- Lines the opening in a chiller's front cover, frames the control panel and gives the fingers a grip for lifting.
- Datum: on the centre line of the face round the panel, 4.4 below its mid-height; the face lies at 50° to horizontal; v runs up the face.
- Cover: 3 mm wall, sloping at 68°, 14.1 in front of the datum; nearly level above the opening. Its opening is 174.8 wide, from v = −39.5 to 46.6, and narrows outward by 1.5° a side.
- Panel: a raised bead must be centred. At its foot, 3.5 behind the datum, it is 146.2 wide, from v = −31.6 to 39.6; outward it narrows by about 1 mm a side for each mm. Round it lies a foam gasket 4.3 wide and 4 thick, on a carrier 5.7 behind the datum. It should be squeezed by a third.
- Load: at worst the whole unit, 22 kg or 216 N, hangs from the grip.
- Splashes; mains wiring behind, so it must not feed a flame.
- 4,000 a year.

The grip must carry 216 N without relying on glue alone. So the piece goes in from inside, and a 2 mm flange behind the cover bears under its roof. The flange laps the opening by about 6 mm at the sides and is widest at the top, about 24 mm, where the load is. There the fingers press up against it from the recess, so the load goes straight into the roof. Only the lip before the roof's edge bends: with all the load on its front, about 5 mm out, and on the 85 mm that four fingers take, the stress is 216 x 5 / (85 x 2² / 6) = 19 MPa, less than half of what ABS bears.

A recess that only flares outward is no safe hold: its upper wall rises outward at about 41° to horizontal, so fingers that lift straight up slide out unless friction reaches tan 41° = 0.87, which wet skin on smooth ABS does not give. So the flange roofs a room for the fingertips behind that wall, 130 mm wide. Its ceiling is about 20 mm deep and rises inward by 5°, as the cover's roof does, so it holds without friction. A fingertip 14 mm thick reaches about 18 mm under it. The room is closed toward the wiring, and its back clears the panel's carrier by about 2 mm.

Flame-retardant ABS is injection moulded. The recess flares outward, so the cavity forms it, and the parting runs along the flange's edge. The fingertips' room is an undercut of about 15 mm, which takes a slide in the cavity; it draws forward and about 20° down, into the recess.

The face round the panel is 3 mm thick. That leaves 5.7 − 3 = 2.7 mm for the 4 mm gasket, a squeeze of a third. The panel opening is 147 wide, so at its rear edge the sloping bead has about 0.9 mm of play to each side. A gap of 0.1 mm to the cover is left for adhesive.

The part in CadQuery (millimetres):

```python
"""Panel surround. Fitted from inside: when the chiller is lifted by the recess, the flange bears on the cover's roof."""

import math
import cadquery as cq

SIDES = (-1, 1)
WALL = 3
THIN_ROOT_R = 1.2
WIDTH, DEPTH, SKIRT_Z, TOP_Z, LEAN = 270, 432, 64, 399, 1.8
BOW_R, CORNER_R, SHOULDER_R, BROW_R, BROW_BOW_R = 900, 38, 23, 8, 1500
CROWN_R, TAIL_R, CROWN_Y = 2500, 450, 80
BROW = cq.Plane(cq.Location((0, -208.4, 300), (68, 0, 0)))  # the sloping upper front
PANEL_TILT = 50
PANEL = cq.Plane(cq.Location((0, -180, 334.5), (PANEL_TILT, 0, 0)))  # the floor of the grip recess
LAP, LAP_RISE, FLANGE_T, GLUE_GAP = 6, 2, 2, 0.1  # the surround's flange behind the cover, widest at the top
SEAM = (87.4, 46.6, 45.4, -21, -39.5, 10)
MOUTH = (84, 92.2, 91.2, 24.6, 6.7, 8)
RECESS = (79.5, 42.3, 40.5, -18.5, -33.5, 7)
BEZEL = (73.5, 40, 34.5, -19, -32, 10)
HOLD_W, HOLD_FRONT, HOLD_REAR = 130, 36, 57  # the fingertips' room: its width, and its ends up the face
CEILING = 63.6  # v plus height over the face: at 45° to the face it rises inward by 5°, 2 to 3 under the cover's roof


def plan(inset):
    """The outline of cover and base, bowed at both ends."""
    outline = cq.Sketch().rect(WIDTH - 2 * inset, DEPTH + 10)
    for s in SIDES:
        outline = outline.push([(0, s * (DEPTH / 2 - BOW_R))]).circle(BOW_R - inset, mode="i").reset()
    return outline.vertices().fillet(CORNER_R - inset)


def shield(sizes, grow=0):
    """The arched outline of the control panel and of what frames it."""
    half, top, top_side, low_side, low, radius = (v + grow * s for v, s in zip(sizes, (1, 1, 1, -1, -1, 1)))
    outline = (
        cq.Workplane()
        .moveTo(half, top_side)
        .threePointArc((0, top), (-half, top_side))
        .lineTo(-half, low_side)
        .threePointArc((0, low), (half, low_side))
        .close()
        .val()
    )
    return cq.Sketch().face(outline).vertices().fillet(radius)


def arc_point(centre_y, radius, angle):
    a = math.radians(angle)
    return radius * math.cos(a), centre_y + radius * math.sin(a)


def hood(inset):
    body = (
        cq.Workplane(origin=(0, 0, SKIRT_Z))
        .placeSketch(plan(inset))
        .extrude(TOP_Z - SKIRT_Z + 10, taper=LEAN)
    )
    # the top rises to its crown and falls behind it
    front_mid, front_end = (arc_point(0, CROWN_R - inset, a) for a in (94, 98))
    tail_end, tail_mid = (arc_point(CROWN_R - TAIL_R, TAIL_R - inset, a) for a in (70, 80))
    crown = (
        cq.Workplane(cq.Plane((0, CROWN_Y, TOP_Z - CROWN_R), (0, 1, 0), (1, 0, 0.1)))
        .moveTo(*tail_end)
        .threePointArc(tail_mid, (0, CROWN_R - inset))
        .threePointArc(front_mid, front_end)
        .lineTo(front_end[0], front_end[1] - TOP_Z)
        .lineTo(tail_end[0], tail_end[1] - TOP_Z)
        .close()
        .revolve(12, (0, 0, 0), (1, 0, 0))
    )
    body = body.intersect(crown)
    body = (
        body.edges()
        .filter(lambda e: TOP_Z - 40 < e.positionAt(0.5).z < TOP_Z - inset - 1)
        .fillet(SHOULDER_R - inset)
    )
    brow = (
        cq.Workplane(cq.Plane(BROW.origin - BROW.zDir * BROW_BOW_R, BROW.xDir, BROW.yDir))
        .circle(BROW_BOW_R - inset)
        .extrude(450, both=True)
    )
    body = body.intersect(brow)
    return body.faces(cq.NearestToPointSelector(PANEL.origin.toTuple())).edges().fillet(BROW_R - inset)


def panel_opening(grow=0):
    sections = [
        shield(SEAM, grow - n * math.tan(math.radians(1.5))).moved(cq.Location((0, 0, n)))
        for n in (-20, 60)
    ]
    return cq.Workplane(PANEL).placeSketch(*sections).loft(ruled=True)


def scoop(wall):
    """The grip recess, or with a wall its back."""
    floor = shield(RECESS, 0.8 * wall).moved(PANEL.location * cq.Location((0, 0, -wall)))
    mouth = shield(MOUTH, 0.8 * wall).moved(BROW.location * cq.Location((0, 0, 0.3 - wall / 2)))
    body = cq.Workplane().placeSketch(floor, mouth).loft(ruled=True)
    if not wall:
        body = body.faces(cq.NearestToPointSelector(PANEL.origin.toTuple())).edges().fillet(THIN_ROOT_R)
    return body


def hold(wall):
    """The fingertips' room under the recess's ceiling, or with a wall its back."""
    rear, top, half = HOLD_REAR + wall, CEILING + 2 * wall, HOLD_W / 2 + wall
    profile = [(HOLD_FRONT, 3 - wall), (rear, -2 - wall), (rear + 0.5, top - rear - 0.5), (HOLD_FRONT, top - HOLD_FRONT)]
    body = (
        cq.Workplane(cq.Plane(PANEL.origin, PANEL.yDir, PANEL.xDir))
        .polyline(profile)
        .close()
        .extrude(HOLD_W, both=True)
    )
    sides = (  # drafted for the slide and for the core behind
        cq.Workplane(cq.Plane(PANEL.origin, PANEL.xDir, PANEL.yDir * -1))
        .polyline([(1 - half, -20), (half - 1, -20), (half + 2, 40), (-half - 2, 40)])
        .close()
        .extrude(100, both=True)
    )
    body = body.intersect(sides)
    if not wall:
        body = body.faces(">Y").edges().fillet(THIN_ROOT_R)
    return body


inside = hood(WALL + GLUE_GAP + FLANGE_T)
scoop_back = scoop(WALL)
skins = [inside.shells().val(), scoop_back.shells().val()]


def on_rim(edge):
    """Whether an edge runs where the back of the scoop meets the hood."""
    middle = cq.Vertex.makeVertex(*edge.positionAt(0.5).toTuple())
    return all(middle.distance(skin) < 0.01 for skin in skins)


behind = inside.cut(scoop_back).edges().filter(on_rim).fillet(THIN_ROOT_R).cut(hold(WALL))
flange = panel_opening(LAP).translate(PANEL.yDir * LAP_RISE).union(hold(2 * WALL))  # runs on round the back of the hold

recess = (
    hood(0)
    .intersect(panel_opening(-GLUE_GAP))
    .union(hood(WALL + GLUE_GAP).intersect(flange))
    .cut(behind)
    .cut(scoop(0))
    .cut(hold(0))
)

bezel = cq.Workplane(origin=(0, 0, 1)).placeSketch(shield(BEZEL)).extrude(-5)
surround = (
    recess.translate(PANEL.origin * -1)
    .rotate((0, 0, 0), (1, 0, 0), -PANEL_TILT)
    .cut(bezel)
)

result = surround
```
